A small servo's motor drives its gear train through this pinion, at up to 14,500 rpm and 6.3 mN m when stalled. It goes on a 1.0 mm shaft whose last 2.3 mm is knurled to 1.05 mm, and drives a greased brass wheel 5.4 mm away at 3.5 : 1; the wheel has 28 teeth of module 0.3 at 20°, shifted inward by 0.55 module, and covers the 1.1 mm nearest the shaft's end. Ten thousand are needed each year.

The ratio fixes 8 teeth. Cut normally, they would be undercut: at 20° the least outward shift is 1 − 8 × sin²20° / 2 = 0.53 module. I use 0.55, which also matches the wheel and keeps the centre distance standard.

The shift makes the tips narrow, so the blank is turned down to 3.23 mm, which leaves a broader land. The root circle is 1.98 mm, with 0.49 mm of metal round the 1.0 mm bore.

The tooth force is only 6.3 mN m / 1.2 mm = 5.3 N, so brass will do. It turns and hobs cleanly and yields a little over the knurl, which carries the torque without a key or glue. The pinion is 2.3 mm long, twice what the wheel needs, to cover the whole knurl. One end of the bore is countersunk 0.3 mm deep, which leaves about 2.0 mm to grip, and that end goes on first.

CAD program (build123d, mm):

```python
"""Motor pinion."""

from math import acos, cos, degrees, pi, radians, sin, tan
from typing import NamedTuple
from build123d import *

LEAD_IN = 0.3


class Gear(NamedTuple):
    module: float
    teeth: int
    shift: float
    low: float  # heights of its two faces in the case
    high: float
    addendum: float = 1.0  # in modules; a pinion's blank is turned smaller, for broad tips
    thinning: float = 0.02  # this gear's share of the backlash
    cove: float = 0.0  # radius at the roots of moulded teeth; a hob leaves its own

    @property
    def face(self):
        return self.high - self.low

    @property
    def outside(self):
        return self.module * (self.teeth + 2 * self.addendum + 2 * self.shift)

    @property
    def root(self):
        return self.module * (self.teeth - 2.5 + 2 * self.shift)


PRESSURE_ANGLE = 20
FINE = 0.3
SHIFTS = (0.55, 0.5, 0.45, 0.4)
MOTOR_PINION = Gear(FINE, 8, SHIFTS[0], 17.4, 19.7, addendum=0.84)


def polar(radius, angle, centre=(0, 0)):
    return (centre[0] + radius * cos(radians(angle)), centre[1] + radius * sin(radians(angle)))


MOTOR_SHAFT = 1


def half_tooth(gear, radius):
    """Half the angle of an involute tooth at that radius."""
    alpha, pitch = radians(PRESSURE_ANGLE), gear.module * gear.teeth / 2
    here = acos(min(pitch * cos(alpha) / radius, 1))
    thick = gear.module * (pi / 2 + 2 * gear.shift * tan(alpha)) - gear.thinning
    return degrees(thick / (2 * pitch) + tan(alpha) - alpha - tan(here) + here)


def toothed(gear):
    """A spur gear's outline, with a tooth on +x."""
    root, tip, step = gear.root / 2, gear.outside / 2, 360 / gear.teeth
    foot = max(root, gear.module * gear.teeth / 2 * cos(radians(PRESSURE_ANGLE)))
    rise, fall = ([polar(r, side * half_tooth(gear, r)) for r in (foot, (foot + tip) / 2, tip)] for side in (-1, 1))
    gap = [polar(root, a) for a in (half_tooth(gear, root), step / 2, step - half_tooth(gear, root))]
    with BuildLine() as tooth:
        ThreePointArc(*rise)
        ThreePointArc(rise[-1], (tip, 0), fall[-1])
        ThreePointArc(*fall)
        ThreePointArc(*gap)
        if foot > root:
            Line(fall[0], gap[0])
            Line(gap[-1], polar(foot, step - half_tooth(gear, foot)))
    with BuildSketch() as section:
        make_face([edge.rotate(Axis.Z, k * step) for k in range(gear.teeth) for edge in tooth.edges()])
        if gear.cove:
            fillet(section.vertices().sort_by_distance((0, 0))[:2 * gear.teeth], gear.cove)
    return section.sketch


with BuildPart() as part:
    extrude(toothed(MOTOR_PINION), MOTOR_PINION.face, dir=(0, 0, 1))
    with Locations((0, 0, MOTOR_PINION.face)):
        CounterSinkHole(MOTOR_SHAFT / 2, MOTOR_SHAFT / 2 + LEAD_IN, MOTOR_PINION.face, 90)

result = part.part
```
